This housing carries a robotic mower's blade motor and slides up and down to set the cutting height.

- Datum: blade axis, z up from the blade's underside; mm.
- Motor, 0.9 kg: 57 across, 72 long, standing at z 31; pilot 25 × 1.4; four M4 threads on a 38 circle, at 45° to x and y; shaft 12. Its M4 × 20 screws come up through the cup's floor, each with a sealing washer under its head.
- Shaft seal: 12 × 22 × 7. Blade hub's neck: 20 across, up to z 19.
- Sleeve in the mower's floor: bore 76.3, with an O-ring for a 76 rod. Travel 35.
- Lowest setting: the sleeve's top, 83 across, stops the cup at z 103. Highest: two 12 mm washers stop it at z 106.
- Two posts, 8 across, at y ±52, stop it turning.
- A clamp collar under the mower's floor, 22 high, grips the cup's outside to hold the height: at z 53 to 75 at the lowest setting, z 18 to 40 at the highest.
- Blade guard: four screws at radius 30, on the x and y axes, seated at z 16.
- Loads: 0.35 N m; 120 N upward through the guard.
- Wet grass below, dry electronics above.
- 4,000 a year.

The cup is motor mount, piston and water barrier in one. PA6-GF30 is stiff enough for the motor and doesn't corrode.

The outside has to be straight and 76 mm across for the O-ring. Straight walls need two mould jaws, and their seams would leak, so the sliding length is turned after moulding. The inside tapers from 68 mm at the floor for release, which leaves walls of 3.9 mm below and 2.4 mm at the top.

An 86 mm flange, from z 103 to 106, lands on the sleeve at the lowest cut. Its two ears run on the posts with 8.8 mm holes and meet the washers at the highest. The motor's 0.35 N m puts only 3.4 N on each post.

In the floor a raised seat holds the motor's pilot, with the shaft seal below it. A short skirt hangs round the hub's neck with 1.6 mm of air, so that clippings don't fly straight at the seal. Four bosses reach down to z 16 for the guard's screws, and ribs tie the motor's screw bosses to the wall.

The part in FreeCAD (millimetres):

```python
"""Motor cup."""

import math
import FreeCAD as App
import Part
from FreeCAD import Vector

WALL = 3
DRAFT, CORE_DRAFT = 1, 0.6  # degrees: on bosses and the motor's seat, and on ribs and pilot holes
SIDES = (-1, 1)
BIG = (4.2, 13, 3.3, 4.6, 8.4)
NECK_D = 20
SPINDLE_D = 12
CUP_D, CUP_Z, CUP_TOP, CUP_FLANGE_D, CUP_SEAT_Z, CUP_EARS = 76, 20, 106, 86, 31, 52
BLADE_MOTOR_PILOT = 25
BLADE_MOTOR_BOLTS = 38
SPINDLE_SEAL_D = 22
SPINDLE_SEAL_Z = CUP_Z + 2.2
GUARD_SCREW_R = 30
GUARD_SEAT_Z = 16
GUIDE_D = 8


def lean(height, degrees=DRAFT):
    return height * math.tan(math.radians(degrees))


def polar(r, angles):
    return [(r * math.cos(math.radians(a)), r * math.sin(math.radians(a))) for a in angles]


def turned(*profile, at=(0, 0)):
    """A body of revolution about an upright axis, from (r, z) corners."""
    points = [Vector(r, 0, z) for r, z in profile]
    outline = Part.makePolygon(points + points[:1])
    body = Part.Face(outline).revolve(Vector(0, 0, 0), Vector(0, 0, 1), 360)
    if body.Volume < 0:
        body.reverse()
    return body.translated(Vector(*at, 0))


def peg(d, tip, root, at=(0, 0), degrees=DRAFT):
    """A drafted round body, d across at its tip."""
    return turned((0, tip), (d / 2, tip), (d / 2 + lean(abs(root - tip), degrees), root), (0, root), at=at)


def bore(d, z0, z1, at=(0, 0)):
    return peg(d, z0, z1, at, 0)


def pilot(screw, mouth, end, at=(0, 0)):
    """The cored hole in which a screw forms its thread."""
    return peg(screw[2] + 0.1 - 2 * lean(abs(end - mouth), CORE_DRAFT), end, mouth, at, CORE_DRAFT)


def rib(a, b, thick, tip, root, degrees=CORE_DRAFT):
    """A drafted wall from a to b in plan, so thick at its tip."""
    way = Vector(*b, 0) - Vector(*a, 0)
    way.normalize()
    side, wires = Vector(-way.y, way.x, 0), []
    for z in (tip, root):
        more = lean(abs(z - tip), degrees)
        p, q, half = Vector(*a, z) - way * more, Vector(*b, z) + way * more, thick / 2 + more
        corners = [p - side * half, q - side * half, q + side * half, p + side * half]
        wires.append(Part.makePolygon(corners + corners[:1]))
    return Part.makeLoft(wires, True, True)


def motor_bolts(circle):
    return polar(circle / 2, range(45, 360, 90))


def guard_screws():
    return polar(GUARD_SCREW_R, range(0, 360, 90))


r, floor = CUP_D / 2, CUP_Z + WALL
z = CUP_TOP - WALL
cup = Part.makeCylinder(CUP_FLANGE_D / 2, WALL, Vector(0, 0, z))
cup = cup.fuse([Part.makeBox(14, 2 * CUP_EARS, WALL, Vector(-7, -CUP_EARS, z))]
               + [Part.makeCylinder(7, WALL, Vector(0, s * CUP_EARS, z)) for s in SIDES]).removeSplitter()
cup = cup.cut([bore(GUIDE_D + 0.8, z - 1, CUP_TOP + 1, (0, s * CUP_EARS)) for s in SIDES])
cup = cup.fuse(turned((0, CUP_Z), (r - 1.5, CUP_Z), (r, CUP_Z + 3), (r, CUP_TOP - 1), (0, CUP_TOP - 1))).removeSplitter()
cup = cup.cut(peg(CUP_D - 7.8, floor, CUP_TOP + 1, degrees=1.05))
cup = cup.fuse([peg(9, CUP_SEAT_Z, floor - 1, at) for at in motor_bolts(BLADE_MOTOR_BOLTS)]
               + [peg(SPINDLE_SEAL_D + 6.4, CUP_SEAT_Z, floor - 1)]).removeSplitter()
cup = cup.fuse([rib((x * 0.7, y * 0.7), (x * 1.85, y * 1.85), 2, CUP_SEAT_Z - 2, floor - 1)
                for x, y in motor_bolts(BLADE_MOTOR_BOLTS)]).removeSplitter()
cup = cup.fuse(turned((NECK_D / 2 + 1.6, CUP_Z - 3), (NECK_D / 2 + 3.6, CUP_Z - 3),
                      (NECK_D / 2 + 3.7, CUP_Z + 1), (NECK_D / 2 + 1.5, CUP_Z + 1))).removeSplitter()  # skirt over the hub's neck
cup = cup.fuse([peg(BIG[4], tip, root, at) for at in guard_screws()
                for tip, root in ((GUARD_SEAT_Z, CUP_Z + 1), (CUP_SEAT_Z - 1, floor - 1))]).removeSplitter()
cup = cup.cut([pilot(BIG, GUARD_SEAT_Z, GUARD_SEAT_Z + 11, at) for at in guard_screws()])
cup = cup.cut(turned((0, CUP_Z - 1), (SPINDLE_D / 2 + 1, CUP_Z - 1), (SPINDLE_D / 2 + 1, SPINDLE_SEAL_Z),
                     (SPINDLE_SEAL_D / 2, SPINDLE_SEAL_Z), (SPINDLE_SEAL_D / 2, CUP_SEAT_Z - 2.3),
                     (SPINDLE_SEAL_D / 2 + 0.4, CUP_SEAT_Z - 1.8), (BLADE_MOTOR_PILOT / 2 + 0.05, CUP_SEAT_Z - 1.8),
                     (BLADE_MOTOR_PILOT / 2 + 0.1, CUP_SEAT_Z), (0, CUP_SEAT_Z)))
cup = cup.cut([bore(4.5, CUP_Z - 1, CUP_SEAT_Z + 1, at) for at in motor_bolts(BLADE_MOTOR_BOLTS)])

result = cup.removeSplitter()
Part.show(result)
```
